- Links two motors of a camera gimbal: the yaw motor turns it, and it carries the roll motor.
- Datum: centre of the yaw motor's lower face.
- Yaw motor: 23 mm across, four M2 threads on a 16 mm circle, hollow shaft with a flat harness.
- Roll motor: same size and threads. Its base stands 25 mm behind the datum, facing forward, with its axis 36 mm below.
- Behind the roll motor: a sensor board needing an 11 mm opening and M2 threads 7.5 mm either side of the axis; a cover with M2 threads 25 mm above the axis, ±7.6; a 4 mm harness hole between them, lined with glued-in nylon tubing.
- Two 2.5 mm stop pins: upright, 19.5 mm behind the yaw axis; level, 17.16 mm above the roll axis.
- An aircraft's plates come within 36 mm of the yaw axis at the datum's height, and within 40 mm beside the roll motor. Cover and screws need 7.5 mm.
- Load: 190 g at 2.9 g, centred up to 20 mm ahead of the yaw axis.
- 300 a year.

Two motor faces at right angles must stay square, or the picture leans. I mill the arm in one piece from aluminium 6061-T6, rather than bend sheet and trust the bend.

It is an L, 23 mm wide like the motors, with both ends rounded about their axes. The upper leg is 3.5 mm thick and the hanging leg 3 mm. With the cover and its screws, that leg reaches 37 mm from the yaw axis, inside the 40 mm allowed.

The load is 0.19 × 9.81 × 2.9 = 5.4 N, 46.5 mm ahead of the hanging leg: 251 N·mm. Across the sensor opening and the board's two threads only 8 mm of width is left. There 251 / (8 × 3² / 6) = 21 MPa, which is modest.

The inside corner has a 3.5 mm radius and the outside 7 mm. Motor screws are countersunk, and the harness hole at the yaw motor is flared so that no edge rubs. Both pin holes are reamed 0.02 mm under size for a press fit.

CAD program (build123d, mm):

```python
"""Yaw arm. From the yaw motor's bell, whose face is the origin, back and down to the roll motor."""

import math
from build123d import *

CLEAR = {2: 2.2, 2.5: 2.7, 3: 3.2}
SINK = {2: 4.5, 2.5: 5.6, 3: 6.7}  # ISO 10642 heads
PIN_GRIP = 0.02  # dowel holes are reamed so much under size
YAW_Y, PITCH_Y, ROLL_Z = -129, -151.5, 47  # places in the aircraft, not from the origin here; the roll axis lies so low that the camera clears this arm
GIMBAL_RANGE = dict(yaw=(-30, 30), roll=(-40, 40), pitch=(-130, 45))
OVERRUN = 2
STOP_D = 2.5
YAW_STOP_R = 19.5
YAW_TOP = 97
DRIVE_D = 23
DRIVE_L = 14
DRIVE_PCD = 16
DRIVE_BORE = 4
DRIVE_HOLES = [(DRIVE_PCD / 2 * math.cos(math.radians(a)), DRIVE_PCD / 2 * math.sin(math.radians(a))) for a in range(45, 360, 90)]
SENSOR_BORE = 11
HARNESS_HOLE = 4.5
BOARD_HOLES = [(0, 7.5), (0, -7.5)]
ARM_MOUNT_T, ARM_OUTPUT_T, ARM_OUTER_R, ARM_INNER_R = 3, 3.5, 7, 3.5
YAW_OUTPUT_Z = YAW_TOP - DRIVE_L
BEAM_Y = 30  # from the camera's pitch axis back to the next arm, which the roll motor turns
ROLL_BASE_Y = PITCH_Y + BEAM_Y + ARM_OUTPUT_T + DRIVE_L
LID_SCREW_Y = 7.6
ROLL_LID_L = 28.5
DOWN = (Align.CENTER, Align.CENTER, Align.MAX)


def rounded(corners):
    """A face through the corners (x, y, radius)."""
    points = [Vector(x, y) for x, y, _ in corners]
    arcs = []
    for k, (point, corner) in enumerate(zip(points, corners)):
        back, on = (points[k - 1] - point).normalized(), (points[(k + 1) % len(points)] - point).normalized()
        half = math.radians(back.get_angle(on)) / 2
        run = corner[2] / math.tan(half)
        arcs.append((point + back * run, point + (back + on).normalized() * (corner[2] / math.sin(half) - corner[2]), point + on * run))
    with BuildSketch() as sketch:
        with BuildLine():
            for (start, middle, end), after in zip(arcs, [*arcs[1:], arcs[0]]):
                if (end - start).length > 1e-6:
                    ThreePointArc(start, middle, end)
                Line(end, after[0])
        make_face()
    return sketch.sketch


def stadium(radius, length):
    """Round about the origin, and cut square at x = length."""
    with BuildSketch() as sketch:
        Circle(radius)
        Rectangle(length, 2 * radius, align=(Align.MIN, Align.CENTER))
    return sketch.sketch


def sunk_hole(size, depth):
    """A clearance hole for a countersunk screw, down from the current locations."""
    Cylinder(CLEAR[size] / 2, depth, align=DOWN, mode=Mode.SUBTRACT)
    Cone(1, SINK[size] / 2, SINK[size] / 2 - 1, align=DOWN, mode=Mode.SUBTRACT)


GIMBAL_STOPS = {axis: (low - OVERRUN, high + OVERRUN) for axis, (low, high) in GIMBAL_RANGE.items()}
ROLL_PIN_AT = ((DRIVE_D + STOP_D) / 2 / math.cos(math.radians(GIMBAL_STOPS["roll"][1])), 0)


def lid_screws(length):
    return [(length - 3.5, s * LID_SCREW_Y) for s in (1, -1)]


def lid_inlet(length):
    """Where the harness comes through the arm into a lid."""
    return (length - 3.5, 0)


YAW_ARM_DROP, YAW_ARM_BACK = YAW_OUTPUT_Z - ROLL_Z, ROLL_BASE_Y - YAW_Y
YAW_ARM_OUTPUT = Plane((0, 0, -ARM_OUTPUT_T), x_dir=(0, 1, 0), z_dir=(0, 0, -1))
YAW_ARM_MOUNT = Plane((0, YAW_ARM_BACK + ARM_MOUNT_T, -YAW_ARM_DROP), x_dir=(0, 0, 1), z_dir=(0, 1, 0))


def output_holes(seat, depth):
    """Holes for screws into a gimbal motor's bell, and for the harness."""
    with Locations(seat):
        Cylinder(HARNESS_HOLE / 2, depth, align=DOWN, mode=Mode.SUBTRACT)
        Cone(HARNESS_HOLE / 2, HARNESS_HOLE / 2 + 1, 1, align=DOWN, mode=Mode.SUBTRACT)
        with Locations(*DRIVE_HOLES):
            sunk_hole(2, depth)


def mount_holes(seat, lid, pin_at=None):
    """Holes for screws into a gimbal motor's base, for its board and sensor and for the lid; in an arm also for the stop pin and the harness."""
    holes = [(SENSOR_BORE, [(0, 0)]), (2, [*BOARD_HOLES, *lid_screws(lid)])]  # M2 through
    if pin_at:
        holes += [(STOP_D - PIN_GRIP, [pin_at]), (DRIVE_BORE, [lid_inlet(lid)])]
    with Locations(seat):
        with Locations(*DRIVE_HOLES):
            sunk_hole(2, ARM_MOUNT_T + 1)
        for diameter, places in holes:
            with Locations(*places):
                Cylinder(diameter / 2, ARM_MOUNT_T + 1, align=DOWN, mode=Mode.SUBTRACT)


hub, back, low = DRIVE_D / 2, YAW_ARM_BACK + ARM_MOUNT_T, -YAW_ARM_DROP - DRIVE_D / 2
with BuildPart() as arm:
    with BuildSketch(Plane.YZ):
        add(rounded([(-hub, 0, 0), (-hub, -ARM_OUTPUT_T, 0), (YAW_ARM_BACK, -ARM_OUTPUT_T, ARM_INNER_R), (YAW_ARM_BACK, low, 0), (back, low, 0), (back, 0, ARM_OUTER_R)]))
    extrude(amount=hub, both=True)
    for seat in (YAW_ARM_OUTPUT, YAW_ARM_MOUNT):
        with BuildSketch(seat):
            add(stadium(hub, 50))
        extrude(amount=50, both=True, mode=Mode.INTERSECT)
    output_holes(YAW_ARM_OUTPUT, ARM_OUTPUT_T)
    mount_holes(YAW_ARM_MOUNT, ROLL_LID_L, ROLL_PIN_AT)
    with Locations((0, YAW_STOP_R, 0)):
        Cylinder((STOP_D - PIN_GRIP) / 2, ARM_OUTPUT_T, align=DOWN, mode=Mode.SUBTRACT)

result = arm.part
```
